- Top of the end cabinet of a flatbed laser cutter. It also closes the ends of two guide tracks.
- Datum: middle of the cabinet's front edge, on the top surface; x sideways, y backwards.
- The cabinet wall below is 2099.8 mm wide, its front corners cut off 50 x 50. The deck starts at y 197, between x ±860.
- Each track opens at y 200, from x 860 to 1048 on both sides, 150 mm deep. A stop 38.1 mm wide stands in it at x 1005, its top 69.5 mm down; the heads of its two M6 cap screws stand 6 mm above that.
- Console: 4.2 mm tapping screws at x -148 and 168, y 30 and 165; cable grommet of 40 mm at (10, 100).
- Track bellows: the same screws at x ±929.5 and ±979.5, y 182.
- A stop button on the console is struck with 100 N, 32 mm behind the front and 145 mm above the top, square to a panel that rises backwards at 39.5°.
- 60 a year.

Top and track ends become one piece of 1.9 mm DC01, laser-cut and bent, then welded to the cabinet wall. The plan follows the wall's outline with its cut corners. Between the tracks the sheet ends at y 195.6, which leaves 1.4 mm to the deck.

At each track a flange 181 mm wide folds down 145 mm, to 5 mm above the track's floor. It is notched 42.1 mm wide round the stop, with 2 mm at each side and 9 mm above, which is 3 mm over the screw heads, so the cabinet can be fitted with the stop in place.

The screws for console and bellows cut their own threads in 3.3 mm holes, which avoids nuts inside a closed cabinet. The button's blow pushes 77 N down, 32 mm behind the welded front edge, and 64 N backwards, 145 mm above it: 2.5 + 9.2 = 11.7 N m. Over the 316 mm between the console's screws that bends the sheet with 62 N/mm², against a yield of at least 140 N/mm² for DC01, so it needs no rib for strength. Its rear edge is free, though, and the console dips some millimetres under the blow.

The part in FreeCAD (millimetres):

```python
"""Cabinet top. x and y start at the brief's datum; z counts from the floor, so the top surface lies at z 750."""

import math

import FreeCAD as App
import Part
from FreeCAD import Vector

X, Y, Z = Vector(1, 0, 0), Vector(0, 1, 0), Vector(0, 0, 1)
SIDES = (-1, 1)
TAPPING_PILOT = 3.3

SHEET = 1.9  # 14 gauge
BEND = 2.5  # inside radius
SETBACK = SHEET + BEND
STOP_BLOCK = 38.1
STOP_HIGH = 63.5
TOP = 750
FRAME_X = 1048
FRAME_TOP = 600
SKIN_X = FRAME_X + SHEET
TRACK_X = 860
RAIL_X = 1005
RAIL_SEAT = 617
CABINET_Y = 200
CABINET_CORNER = 50
CONSOLE_AT, CONSOLE_X = Vector(10, 0, TOP), 145
BELLOWS_X = 954.5


def round_along(shape, axis, radius):
    """Rounds a prism's corners, whose edges run along the axis."""
    edges = [e for e in shape.Edges if e.tangentAt(e.FirstParameter).cross(axis).Length < 1e-6]
    return shape.makeFillet(radius, edges)


def bore(d, x, y):
    """A hole through the top sheet."""
    return Part.makeCylinder(d / 2, 10, Vector(x, y, TOP - 5))


def end_wrap(depth, corner):
    """The plan of a cover round one end of the bed, whose face lies on y = 0."""
    return [(-SKIN_X, depth), (-SKIN_X, corner), (corner - SKIN_X, 0), (SKIN_X - corner, 0), (SKIN_X, corner), (SKIN_X, depth)]


def track_end(y, side):
    """The flange of an end cover's top that closes one of the two tracks."""
    x = min(side * (TRACK_X + 4), side * (FRAME_X - 3))
    low = FRAME_TOP + 5
    bend_y, bend_z = y - SETBACK, TOP - SETBACK

    def at(v, w):
        return Vector(x, v, w)

    def bend(start, radius, end):
        reach = radius * math.cos(math.radians(45))
        return Part.Arc(start, at(bend_y + reach, bend_z + reach), end).toShape()

    def line(a, b):
        return Part.LineSegment(a, b).toShape()

    section = Part.Wire([
        line(at(y, low), at(y, bend_z)),
        bend(at(y, bend_z), SETBACK, at(bend_y, TOP)),
        line(at(bend_y, TOP), at(y - 20, TOP)),
        line(at(y - 20, TOP), at(y - 20, TOP - SHEET)),
        line(at(y - 20, TOP - SHEET), at(bend_y, TOP - SHEET)),
        bend(at(bend_y, TOP - SHEET), BEND, at(y - SHEET, bend_z)),
        line(at(y - SHEET, bend_z), at(y - SHEET, low)),
        line(at(y - SHEET, low), at(y, low)),
    ])
    flange = Part.Face(section).extrude(X * (FRAME_X - 3 - TRACK_X - 4))

    half = STOP_BLOCK / 2 + 2
    opening = Part.makeBox(2 * half, 8, RAIL_SEAT + STOP_HIGH + 9 - FRAME_TOP,
                           Vector(side * RAIL_X - half, y - 4, FRAME_TOP))
    return flange.cut(round_along(opening, Y, 2))


plan = [Vector(x, y, TOP - SHEET) for x, y in end_wrap(CABINET_Y - SETBACK, CABINET_CORNER)]
top = Part.Face(Part.makePolygon(plan + plan[:1])).extrude(Z * SHEET)
top = round_along(top, Z, 2)
top = top.multiFuse([track_end(CABINET_Y, side) for side in SIDES]).removeSplitter()

holes = [bore(40, CONSOLE_AT.x, 100)]
for side in SIDES:
    for y in (30, 165):
        holes.append(bore(TAPPING_PILOT, CONSOLE_AT.x + side * (CONSOLE_X + 13), y))
    for x in (BELLOWS_X - 25, BELLOWS_X + 25):
        holes.append(bore(TAPPING_PILOT, side * x, CABINET_Y - 18))

result = top.cut(holes)
Part.show(result)
```
